When a child forces a toy car's wheel, an acetal gear must ride round on this hub instead of breaking its teeth, at about 0.055 N m. Taking the hub's face under the gear as zero, the gear is 3 mm thick with a 5.4 mm bore and has six radial grooves in that face, 0.6 mm deep with 50° flanks and 9 mm across; a spring with a 5.4 mm inside diameter presses on it from 3 to 10 mm with 6 N, and a bearing face stands at −1.75 mm. The hub turns with a 3 mm steel shaft, knurled from −1.6 to 2.4 mm, which enters from the spring's side until its collar must stop at 10 mm; it runs in grease, and 60,000 are made a year.

PA6 runs well against the acetal gear, and moulding gives the clutch teeth without any cutting. Six ridges, 0.6 mm high with 50° flanks, fill the gear's grooves; under excess torque the flanks lift the gear against its spring. The slip torque depends on friction and has to be tested.

The ridges stand on a disc 9 mm across and 1.6 mm thick, which stays 0.15 mm off the bearing's face. A sleeve of 5.2 mm guides both gear and spring. It is 10 mm long, so it meets the shaft's collar and sets the spring's length without a gauge.

The bore is 2.98 mm only where the knurl has to bite. Beyond that it opens to at least 3.15 mm, so the knurl passes through the sleeve without scraping it, and a short cone leads it into the tight part.

The model, in FreeCAD:

```python
"""Clutch hub. The shaft enters at the sleeve's end, which clears the knurl, and is pressed home until its flange meets that end.
z = 0 is the face that the gear lies on."""

import math
import FreeCAD as App
import Part
from FreeCAD import Vector

LEAD_IN = 0.4
DRAFT = 0.6  # degrees, on the sleeve and in the wide part of its bore
PILLAR_X = 6.4
KNURL_GRIP, KNURL_L = 0.02, 4  # plastic on steel: the knurl bites, and the hub round it is hardly stretched
AXIAL_PLAY = 0.1  # at each end of a gear or shaft
TRAIN_END = PILLAR_X - AXIAL_PLAY
OUTPUT_FACE_X = -4.7
SHAFT_D = 3
SHAFT_FLANGE_T = 1
CLUTCH_D, CLUTCH_TEETH, CLUTCH_H, CLUTCH_TIP, CLUTCH_FLANK = 9, 6, 0.6, 0.5, 50
SLEEVE_D, SLEEVE_BORE, SLEEVE_END = 5.2, 3.15, TRAIN_END - SHAFT_FLANGE_T


def boss(x, y, d, z0, z1, draft=DRAFT):
    """A drafted round boss or core pin that has its full diameter at z0."""
    way = 1 if z1 > z0 else -1
    height = abs(z1 - z0)
    return Part.makeCone(d / 2, d / 2 - height * math.tan(math.radians(draft)), height, Vector(x, y, z0), Vector(0, 0, way))


def clutch_teeth(diameter):
    """Radial ridges on z = 0 that ride out of their grooves when the wheel is forced."""
    tip = CLUTCH_TIP / 2
    foot = tip + CLUTCH_H / math.tan(math.radians(CLUTCH_FLANK))
    profile = Part.makePolygon([
        Vector(-foot, -diameter, 0),
        Vector(foot, -diameter, 0),
        Vector(tip, -diameter, CLUTCH_H),
        Vector(-tip, -diameter, CLUTCH_H),
        Vector(-foot, -diameter, 0),
    ])
    ridge = Part.Face(profile).extrude(Vector(0, 2 * diameter, 0))
    ridges = [ridge.rotated(Vector(0, 0, 0), Vector(0, 0, 1), k * 360 / CLUTCH_TEETH) for k in range(CLUTCH_TEETH // 2)]
    teeth = ridges[0].multiFuse(ridges[1:]).removeSplitter()
    return teeth.common(Part.makeCylinder(diameter / 2, 4 * CLUTCH_H, Vector(0, 0, -2 * CLUTCH_H)))


back, front = -TRAIN_END - OUTPUT_FACE_X, SLEEVE_END - OUTPUT_FACE_X
seat_end = back + KNURL_L
wide = SLEEVE_BORE + 2 * (front - seat_end) * math.tan(math.radians(DRAFT))

hub = Part.makeCylinder(CLUTCH_D / 2, -back, Vector(0, 0, back))
hub = hub.multiFuse([clutch_teeth(CLUTCH_D - 0.4), boss(0, 0, SLEEVE_D, 0, front)]).removeSplitter()
hub = hub.cut(Part.makeCylinder((SHAFT_D - KNURL_GRIP) / 2, 4 * TRAIN_END, Vector(0, 0, -2 * TRAIN_END)))
for core in (
    boss(0, 0, wide, front, seat_end),
    boss(0, 0, SLEEVE_BORE, seat_end, seat_end - 0.5, 15),
    boss(0, 0, wide + 0.6, front, front - LEAD_IN, 45),
):
    hub = hub.cut(core)

result = hub.removeSplitter()
Part.show(result)
```
